A drone's camera gimbal hangs below this part, 0.9 kg with its cradle, and a 0.22 kg distance sensor stands on it, all through 5 g landings. From the gimbal's vertical axis (y toward the aircraft), two clamps on a crossbar offer M3 threads in their flat undersides at x = ±24, y = 57 and 87; four rubber dampers take M3 screws at (±52, ±32), and the sensor's box, 82 mm wide, at (±32, 12). Thin leads drop from the box to the gimbal at x = 52 and to a second camera at x = −58, near y = 0 to 10, and a neighbouring bracket begins at x = −65; one is needed per aircraft, 100 a year, for outdoor use.

All the fixing points lie in one plane, so a flat plate does the job: 2 mm 5052-H32, laser-cut with its ten 3.4 mm holes and no bends.

It is a cantilever from the clamps' front screws. At 5 g the gimbal gives 0.9 × 49 × 0.057 = 2.5 N m and the sensor about 0.5 N m. The stem there is 62 mm wide, less two holes, so 3 N m makes about 82 MPa, under half the sheet's yield strength.

In front the plate widens to 122 mm, with a rounded ear round each damper screw. That leaves 4 mm to the neighbouring bracket. Between the ears both sides are cut back to x = ±40, so the leads drop past the edge without holes or grommets. Rounded corners keep cracks from starting under the rotors' vibration.

The part in build123d (millimetres):

```python
"""Gimbal shelf. About the gimbal's yaw axis."""

from build123d import *

CLEAR = {3: 3.4, 4: 4.5, 5: 5.5, 6: 6.6}
HOOP_Y = 220
BAR_CLAMP_SCREW_Y = 15
BAR_CLAMP_XS = (-111, -71, -24, 24)
SHELF_T = 2
GIMBAL_Y = -292
DAMPERS = [(x, y) for x in (-52, 52) for y in (-32, 32)]
SENSOR_Y = -280
SENSOR_SCREW_X = 32
CUT = Mode.SUBTRACT


def outline(corners, plane=Plane.XY):
    """A sketch through corners (u, v) or (u, v, radius)."""
    with BuildSketch(plane) as sketch:
        Polygon(*[c[:2] for c in corners], align=None)
        for corner in corners:
            if len(corner) > 2:
                fillet(sketch.vertices().sort_by_distance((*corner[:2], 0))[0], corner[2])
    return sketch.sketch


def rod(start, end, d, mode=Mode.ADD):
    way = Vector(end) - Vector(start)
    add(Solid.make_cylinder(d / 2, way.length, Plane(start, z_dir=way)), mode=mode)


def bore(start, end, d):
    rod(start, end, d, CUT)


def both(size):
    return -size / 2, size / 2


SHELF_SCREWS = [(x, -HOOP_Y + y) for x in BAR_CLAMP_XS for y in both(2 * BAR_CLAMP_SCREW_Y)]
DAMPER_POINTS = [(x, GIMBAL_Y + y) for x, y in DAMPERS]
SENSOR_SCREWS = [(x, SENSOR_Y) for x in both(2 * SENSOR_SCREW_X)]

back, (dx, dy) = -HOOP_Y - GIMBAL_Y + BAR_CLAMP_SCREW_Y + 6, DAMPERS[-1]
half = [(31, back, 4), (31, dy + 9, 3), (dx + 9, dy + 9, 7), (dx + 9, dy - 9, 7), (40, dy - 14, 3), (40, 14 - dy, 3), (dx + 9, 9 - dy, 7), (dx + 9, -dy - 9, 7), (24, -dy - 2, 6)]
with BuildPart() as part:
    extrude(outline(half + [(-c[0], *c[1:]) for c in half[::-1]]), SHELF_T)
    for x, y in SHELF_SCREWS[4:] + DAMPER_POINTS + SENSOR_SCREWS:
        bore((x, y - GIMBAL_Y, 0), (x, y - GIMBAL_Y, SHELF_T), CLEAR[3])

result = part.part
```
